The disc shuts a DN80 water valve by a quarter turn and has to hold 16 bar from either side. Water runs from -10 to 120 °C. If the disc jams, the drive can twist it with 67 Nm.

All sizes are from the crossing of the pipe and stem axes. The EPDM seat is 77 mm across over its middle 12 mm and opens to 80 mm towards the pipes. Above and below it has flats at ±34 mm, 37 mm across, round the stem. The stem is pushed in from above. It is 17.9 mm round down to 3 mm above the centre, then tapers into a 13.95 mm square that runs from the centre to 34 mm below. The square's corners are turned to 16.8 mm, and its diagonals lie along the pipe and across it. Below that the stem is 13.9 mm round. Open, the disc should block little of the flow. Plan for 10,000 a year.

The rim is part of a 78 mm sphere and the hub's ends are 69 mm apart, so both press 0.5 mm into the rubber. The rim's edges are rounded to 1.2 mm, so that they ride onto the seat.

At 16 bar each half carries 1.6 x 4,780 / 2 = 3,824 N, centred 16.6 mm from the stem. The wings taper from 10 mm at the axis to 5 mm at the rim. Where they leave the hub they are 8.7 mm thick and 69 mm high, and see at most about 73 MPa, where cast 304 yields at about 200 MPa. Thicker wings would only block the open valve.

The hub is 23 mm across. An 18 mm bore enters from above and a 14 mm square takes over just below the centre. Its corners have 2.2 mm radii, which leaves 2.5 mm of wall; sharp corners would leave 1.6 mm.

Investment casting gives hub and wings in one piece of stainless 304. The rim and bore are then machined and the square is broached.

The part in FreeCAD (millimetres):

```python
"""Disc."""

import FreeCAD as App
import Part
from FreeCAD import Vector

DISC_R = 39
DISC_Z = 34.5
HUB_R = 11.5
RIM_T = 5
RIM_R = 1.2
WING_T = 10
STEM_D = 18
FOOT_D = 14
DRIVE_Z = (-34, 0)
DRIVE_CORNER = 2.2

Z_AXIS = Vector(0, 0, 1)


def prism(corners, z0, z1):
    """Extrudes a polygon of (x, y) corners from z0 to z1."""
    points = [Vector(x, y, z0) for x, y in corners]
    return Part.Face(Part.makePolygon(points + points[:1])).extrude(Vector(0, 0, z1 - z0))


def drilled(d, z0, z1):
    """A blind hole, down from z0, that ends in the drill's point."""
    point = 0.3 * d
    bore = Part.makeCylinder(d / 2, z0 - z1, Vector(0, 0, z1))
    return bore.fuse(Part.makeCone(0, d / 2, point, Vector(0, 0, z1 - point)))


def diamond(flats, corner, z0, z1):
    s = Part.makeBox(flats, flats, z1 - z0, Vector(-flats / 2, -flats / 2, z0))
    s = s.makeFillet(corner, [e for e in s.Edges if e.BoundBox.ZLength > 1])
    return s.rotated(Vector(0, 0, 0), Z_AXIS, 45)


def disc_blank():
    wings = prism([(WING_T / 2, 0), (RIM_T / 2, DISC_R + 1), (-RIM_T / 2, DISC_R + 1), (-WING_T / 2, 0), (-RIM_T / 2, -DISC_R - 1), (RIM_T / 2, -DISC_R - 1)], -DISC_Z, DISC_Z)
    # the hub's seam is turned into the wing
    hub = Part.makeCylinder(HUB_R, 2 * DISC_Z, Vector(0, 0, -DISC_Z)).rotated(Vector(0, 0, 0), Z_AXIS, 90)
    s = wings.fuse(hub).removeSplitter()
    # upright edges between hub and wings
    s = s.makeFillet(2, [e for e in s.Edges if abs(e.CenterOfMass.z) < 1 and abs(e.CenterOfMass.y) < HUB_R])
    s = s.common(Part.makeSphere(DISC_R))
    rim = [e for e in s.Edges if abs(e.CenterOfMass.y) > DISC_R / 2 and abs(e.CenterOfMass.x) > 1]
    return s.makeFillet(RIM_R, rim)  # the rim rides onto the liner


p = disc_blank()
p = p.cut(drilled(STEM_D, DISC_Z, DRIVE_Z[1] - 1))
p = p.cut(diamond(FOOT_D, DRIVE_CORNER, -DISC_Z, DRIVE_Z[1]))

result = p
Part.show(result)
```
